The needle that guides solder wire to a robot's iron has to be set by hand and then stay put. This part grips it at the lower end of a flat link.

Datum: the point on the needle's axis level with the middle of the part.

1. The needle is 4 mm thick and leans 41° from vertical, its upper end to the front. It must slide along its axis for setting.
2. It is locked from the right by an M3 thumb screw with 8 mm of thread, without tools.
3. The link lies flat on a face 6 mm ahead of the datum. Its M2.5 x 8 screw passes 2 mm of link and enters 6.2 mm left and 2 mm below the datum.
4. Flux, spatter and heat: the point of the iron's tip, at 450 °C, is about 40 mm away. The hot steel sleeve round the tip, 10 mm thick, stands upright with its axis 26 mm behind the datum.
5. Annual quantity 400.

The slanted needle hole decides the shape. In a square block a drill would start on an edge at 41° and wander. The upper front and lower rear edges are therefore milled off by 4 mm at 45°. The drill then enters and leaves through faces only 4° away from square to it.

The rest is a block of 16.5 x 12 x 12 mm in stainless steel 303, which resists flux and takes fine threads well. The 4.1 mm hole lets the needle slide. The thumb screw's M3 thread comes in from the right and presses on the needle's side. The iron's hot sleeve passes 15 mm behind the block and about 20 mm from the thumb screw's head, so the needle is set only with the iron switched off and cold.

The link's M2.5 thread is blind, 7 mm deep from the front, so the screw, which enters by 6 mm, never reaches its end. At 6.2 mm to the left it passes beside the needle hole with 2.9 mm of steel between them. The block is milled from both sides, and the holes are drilled and tapped in a jig.

The model, in OpenSCAD:

```openscad
// Needle clamp.

$fn = 96;

PITCH = 0.45;       // M2.5
TAP_DRILL = 2.05;   // M2.5
SWIVEL = 12;
SWIVEL_X = [-9.5, 7];
NEEDLE_Z = 30;
NEEDLE_ANGLE = 41;
NEEDLE_D = 4;
LINK_X = -6.2;
LINK_Z = 28;

half = SWIVEL / 2;
bevel = 4;
eps = 0.01;

// A hole along +z from the origin, its mouth cut eps proud of the face.
module hole(d, depth) {
    translate([0, 0, -eps])
        cylinder(d = d, h = depth + eps);
}

// Threads at their major diameter; a blind one is drilled three pitches deeper.
module tapped_blind(m, depth) {
    hole(m, depth);
    hole(TAP_DRILL, depth + 3 * PITCH);
}

module clamp() {
    difference() {
        translate([SWIVEL_X[0], 0, 0])
            rotate([90, 0, 90])
                linear_extrude(SWIVEL_X[1] - SWIVEL_X[0])
                    polygon([
                        [-half, -half], [half - bevel, -half], [half, bevel - half],
                        [half, half], [bevel - half, half], [-half, half - bevel]
                    ]);

        // needle
        rotate([NEEDLE_ANGLE, 0, 0])
            cylinder(d = NEEDLE_D + 0.1, h = 2 * SWIVEL, center = true);

        // M3 clamping screw, from the end face into the needle hole
        rotate([0, 90, 0])
            cylinder(d = 3, h = SWIVEL_X[1] + eps);

        // M2.5 link screw
        translate([LINK_X, -half, LINK_Z - NEEDLE_Z])
            rotate([-90, 0, 0])
                tapped_blind(2.5, 7);
    }
}

clamp();
```
